- Finger grip for the screw that clamps a saw's edge guide; undone and tightened at every change of width.
- Datum: under the head of an M5 x 25 hexagon bolt, which this part turns. The head is 8 mm across flats and 3.5 mm high.
- When clamped, the top of the bolt's fixed nut is 16.3 mm below the datum.
- A coil spring round the bolt, 8 mm outside, stands on the nut and pushes up on this part with 15 N, to stop it shaking loose. It needs its upper seat 2.5 mm below the datum.
- Finger torque: 0.5 Nm, often in gloves.
- Vibration, chips, oil.
- Two per saw: 40,000 a year.

Glass filled nylon (PA6-GF30) is moulded straight round the bolt's head, so the hexagon carries the torque and nothing can work loose. There is 2.5 mm of plastic under the head and 3 mm over it.

The grip is an oblong with round corners, 12.6 x 15.6 mm at the top and 17.5 mm tall. Fingers get a longer side to push on than a round knob of the same width would give. At the narrow sides about 1.7 mm of wall is left outside the head's corners.

The lower end is hollow, 9.6 mm across at its floor, and takes the top of the spring with 0.8 mm of room all round. The hollow's floor is the spring's seat, 2.5 mm below the head. The skirt ends 11 mm below the head, so it stays 5.3 mm clear of the nut when clamped. One degree of draft frees it from the mould.

The part in CadQuery (millimetres):

```python
"""Thumb knob. Origin under the head of its bolt."""

from math import cos, radians, tan
import cadquery as cq

DRAFT = 1
root, tip = -11, 6.5


def make_hex_bolt(d, length):
    across, high = {5: (8, 3.5), 8: (13, 5.3)}[d]
    return (
        cq.Workplane("XY")
        .polygon(6, across / cos(radians(30)))
        .extrude(high)
        .union(cq.Workplane("XY").circle(d / 2).extrude(-length))
    )


# The outline is 12.6 x 15.6 with 5.5 corners at the tip, and grows by the draft to the root
grow = (tip - root) * tan(radians(DRAFT))
outline = (
    cq.Sketch()
    .rect(12.6 + 2 * grow, 15.6 + 2 * grow)
    .vertices()
    .fillet(5.5 + grow)
    .reset()
)
knob = (
    cq.Workplane("XY", origin=(0, 0, root))
    .placeSketch(outline)
    .extrude(tip - root, taper=DRAFT)
    .faces(">Z")
    .edges()
    .fillet(2)
)

# Drafted bore, 9.6 across at its inner end
depth = 8.5
bore = (
    cq.Workplane("XY", origin=(0, 0, root))
    .circle(9.6 / 2 + depth * tan(radians(DRAFT)))
    .extrude(depth, taper=DRAFT)
)

result = knob.cut(bore).cut(make_hex_bolt(5, 25))
```
